- This is the removable underside of a drone's body, taken off for service only; 200 are needed a year.
- Datum: body axis, z up from the arms' plane, angles from +x.
- Shell above: rim at radius 118, z = -60. Four M3 nuts at radius 98, at 62, 118, 247 and 293 degrees, with faces at z = -63.4.
- Payload: its top face lies at z = -103.5, on four 7 mm standoffs at x, y = ±50, which pass through the cover. It hangs on rubber, so the standoffs move and mustn't touch the cover.
- Fan: 50 mm square, on the axis. Its duct is bonded inside at radius 32 to 38 and draws outside air, which must leave again below the speed controllers, at radius 70 to 125.
- Arming plug at (0, 91): 16 in x by 30 in y. Its 4 mm thick tab ends at z = -84 and is pulled by finger and thumb.
- Payload socket: 10 mm thread, at (-82, 0), its flange recessed at z = -74.
- Legs: each pair is one bow of 10 mm tube, level through the body at y = ±62, z = -60. From x = ±86 it bends down and out, there in 13 mm rubber sleeves. The bows rise 14 in landing.
- Sun, drizzle, dust; water must drain.

A shallow bowl at this volume suits vacuum forming, and ASA stands the sun. The wall is 1.6 mm. The keel ends at z = -101, 2.5 mm above the payload's face, and the rim leaves a 0.5 mm gap to the shell.

Four dimples carry the screws' seats up to the nuts. The screw angles are uneven front to rear, so the cover fits one way only, and the openings always meet their parts.

Sixteen slots of 16 x 4 mm inside the duct's foot, centred at radius 22, give about 970 mm² of inlet. Under a flat payload the gap round them is the tighter passage: 4.1 mm high at radius 30, or about 770 mm². Ten more, of 20 x 4 mm, at radius 88 let the air out. Inlet slots of that length, centred at radius 20, would come too close together: at their inner ends the ribs between them would be only 0.7 mm wide, less than half the wall, and could crack in trimming or under a thumb. The shorter ones leave ribs of 2.2 mm. The arming window is 50 x 36 mm: 3 mm of play at each end of the plug, and 23 mm on each side of the tab for fingers. Four 4 mm drains sit just outside the duct. A 20 mm well sinks the payload socket, and 12 mm holes clear the standoffs.

CAD program (FreeCAD, mm):

```python
"""Belly cover. Carries the fan and the payload's socket, and comes off for service only."""

import math
import FreeCAD as App
import Part
from FreeCAD import Vector

AXES = [0, 90, 180, 270]
M3_CLEAR = 3.4
KEEL, BELLY_SEAM, LID_SEAM = -101, -60, 45
CROWN_FOOT = (101, 64)
FLANK = [(0, KEEL), (40, -98), (76, -88), (100, -75.5), (118, BELLY_SEAM), (131, -41), (137, -22), (139, 0), (137, 20), (127, LID_SEAM), (120, 52.5), CROWN_FOOT]
WALL = 1.6
SEAM_GAP = 0.5
LOWER_POST_L = 40
BELLY_SCREW_R = 98
BELLY_SCREWS = [62, 118, 247, 293]
RIVET_NUT_HEAD = (8, 0.8)
DIMPLE_D, DIMPLE_DRAFT, DIMPLE_EDGE, WELL_AT, WELL_Z, WELL_D = 11, 15, 2, (-82, 0), -74, 20  # sunk in the cover: for its screws, and for the payload's socket
BOW_WAY_W = 16
BOW_WAY_END = 112
COVER_WAY = 84.5
DRAIN_D = 4
DRAIN_R = 42
VENTS, VENT, INLET_R, OUTLET_R = 16, (20, 4), 22, 88  # air comes in at the keel and leaves under the speed controllers
INLET = (16, 4)  # shorter than the outlets, so that ribs of 2.2 stay between the inner ends
PAYLOAD_WAY_D = 12
ARMING_WINDOW_W, ARMING_PLAY = 50, 3  # 23 of room on each side of the tab, for finger and thumb; at each end of the plug
PLATE_T = 2
FRAME_Z = 19
FRAME_TOP = FRAME_Z + PLATE_T
HATCH_Z = -FRAME_TOP - LOWER_POST_L - WALL
BELLY_SEAT = HATCH_Z - RIVET_NUT_HEAD[1] - WALL
BOW_Y = 62
PAYLOAD_SQUARE = 100
PAYLOAD_SOCKET = (10, 12)
ARMING_AT = (0, 91)
ARMING_SOCKET = (30, 16)
FAR = 200  # reaches right through the body

ORIGIN, UP = Vector(0, 0, 0), Vector(0, 0, 1)


def corners(x, y):
    return [(sx * x, sy * y) for sy in (-1, 1) for sx in (-1, 1)]


def polar(radius, angles):
    return [(radius * math.cos(math.radians(angle)), radius * math.sin(math.radians(angle))) for angle in angles]


BELLY_NUTS = polar(BELLY_SCREW_R, BELLY_SCREWS)
PAYLOAD_HOLES = corners(PAYLOAD_SQUARE / 2, PAYLOAD_SQUARE / 2)


def spline(points, start, end):
    """Cubic spline through the points, with chord lengths as parameter and the given derivatives at its ends."""
    chords = [a.distanceToPoint(b) for a, b in zip(points, points[1:])]
    slopes = [start] + [Vector() for _ in points[2:]] + [end]
    # continuous curvature at the inner points, solved by iteration
    for _ in range(60):
        for i in range(1, len(points) - 1):
            h, k = chords[i - 1], chords[i]
            pull = (points[i] - points[i - 1]) * (3 * k / h) + (points[i + 1] - points[i]) * (3 * h / k)
            slopes[i] = (pull - slopes[i - 1] * k - slopes[i + 1] * h) * (0.5 / (h + k))
    leaving = [p + s * (h / 3) for p, s, h in zip(points, slopes, chords)]
    arriving = [p - s * (h / 3) for p, s, h in zip(points[1:], slopes[1:], chords)]
    inner = [arriving[i] + (arriving[i] - leaving[i]) * (chords[i + 1] / chords[i]) for i in range(len(chords) - 1)]
    poles = [points[0], leaving[0]] + inner + [arriving[-1], points[-1]]
    knots = [0.0]
    for chord in chords:
        knots.append(knots[-1] + chord)
    curve = Part.BSplineCurve()
    curve.buildFromPolesMultsKnots(poles, [4] + [1] * (len(points) - 2) + [4], knots, False, 3)
    return curve.toShape()


def section(inset):
    """Half the body's cross-section up to the crown's foot, that far inside the skin."""
    flank = spline([Vector(x, 0, z) for x, z in FLANK], Vector(1, 0, 0), Vector(-0.9, 0, 0.45))
    points = []
    for k in range(24):
        t = flank.getParameterByLength(flank.Length * math.sin(math.pi * k / 48))
        tangent = flank.tangentAt(t)
        points.append(flank.valueAt(t) + Vector(-tangent.z, 0, tangent.x) * inset)
    skin = spline(points, Vector(1, 0, 0), tangent)
    closing = Part.makePolygon([points[-1], Vector(0, 0, points[-1].z), points[0]])
    return Part.Face(Part.Wire([skin] + closing.Edges))


def dome(inset):
    return section(inset).revolve(ORIGIN, UP, 360)


def slot(length, width):
    """A slot along x, from the origin's level down."""
    x, r = (length - width) / 2, width / 2
    outline = [
        Part.LineSegment(Vector(-x, -r, 0), Vector(x, -r, 0)),
        Part.Arc(Vector(x, -r, 0), Vector(x + r, 0, 0), Vector(x, r, 0)),
        Part.LineSegment(Vector(x, r, 0), Vector(-x, r, 0)),
        Part.Arc(Vector(-x, r, 0), Vector(-x - r, 0, 0), Vector(-x, -r, 0)),
    ]
    return Part.Face(Part.Wire([piece.toShape() for piece in outline])).extrude(Vector(0, 0, -FAR))


def bow_ways(start):
    """Round the bows' rubber sleeves, where they cross the belly's seam."""
    way = slot(BOW_WAY_END - start, BOW_WAY_W)
    return [way.translated(Vector(x, y, 0)) for x, y in corners((start + BOW_WAY_END) / 2, BOW_Y)]


def belly(inset):
    """The dome with its dimples."""
    solid = dome(inset)
    for points, floor, diameter in ((BELLY_NUTS, BELLY_SEAT, DIMPLE_D), ([WELL_AT], WELL_Z, WELL_D)):
        depth = floor - KEEL
        radius = diameter / 2 + inset * math.tan(math.radians(45 - DIMPLE_DRAFT / 2))
        mouth = radius + depth * math.tan(math.radians(DIMPLE_DRAFT))
        dimple = Part.makeCone(mouth, radius, depth, Vector(0, 0, KEEL + inset))
        floor_edges = [e for e in dimple.Edges if e.CenterOfMass.z > floor + inset - 0.001]
        dimple = dimple.makeFillet(DIMPLE_EDGE / 2 + inset, floor_edges)
        solid = solid.cut([dimple.translated(Vector(x, y, 0)) for x, y in points])
        # the rims, where the dimples meet the dome; a rim can consist of several edges
        rims = [
            e for e in solid.Edges
            if any(math.hypot(e.CenterOfMass.x - x, e.CenterOfMass.y - y) < mouth for x, y in points)
            and isinstance(e.Curve, Part.BSplineCurve)
        ]
        solid = solid.makeFillet(DIMPLE_EDGE + WALL - inset, rims)
    return solid


def belly_cover_cuts():
    inlet = slot(*INLET).translated(Vector(INLET_R, 0, 0))
    cuts = [inlet.rotated(ORIGIN, UP, (180 + 360 * i) / VENTS) for i in range(VENTS)]
    for angle in (0, 270):
        for i in range(-2, 3):
            outlet = slot(*VENT).translated(Vector(OUTLET_R, i * 2.5 * VENT[1], 0))
            cuts.append(outlet.rotated(ORIGIN, UP, angle))
    window_l = ARMING_SOCKET[0] + 2 * ARMING_PLAY
    window = Part.makeBox(ARMING_WINDOW_W, window_l, FAR, Vector(ARMING_AT[0] - ARMING_WINDOW_W / 2, ARMING_AT[1] - window_l / 2, -FAR))
    cuts.append(window.makeFillet(8, [e for e in window.Edges if e.BoundBox.ZLength > 1]))
    cuts += bow_ways(COVER_WAY)
    for points, diameter in ((BELLY_NUTS, M3_CLEAR), (polar(DRAIN_R, AXES), DRAIN_D), (PAYLOAD_HOLES, PAYLOAD_WAY_D), ([WELL_AT], PAYLOAD_SOCKET[0] + 0.2)):
        cuts += [Part.makeCylinder(diameter / 2, FAR, Vector(x, y, -FAR)) for x, y in points]
    return cuts


below_seam = Part.makeBox(2 * FAR, 2 * FAR, FAR, Vector(-FAR, -FAR, BELLY_SEAM - SEAM_GAP - FAR))
cover = belly(0).common(below_seam)
cover = cover.cut(belly(WALL))
cover = cover.cut(belly_cover_cuts())

result = cover
Part.show(result)
```
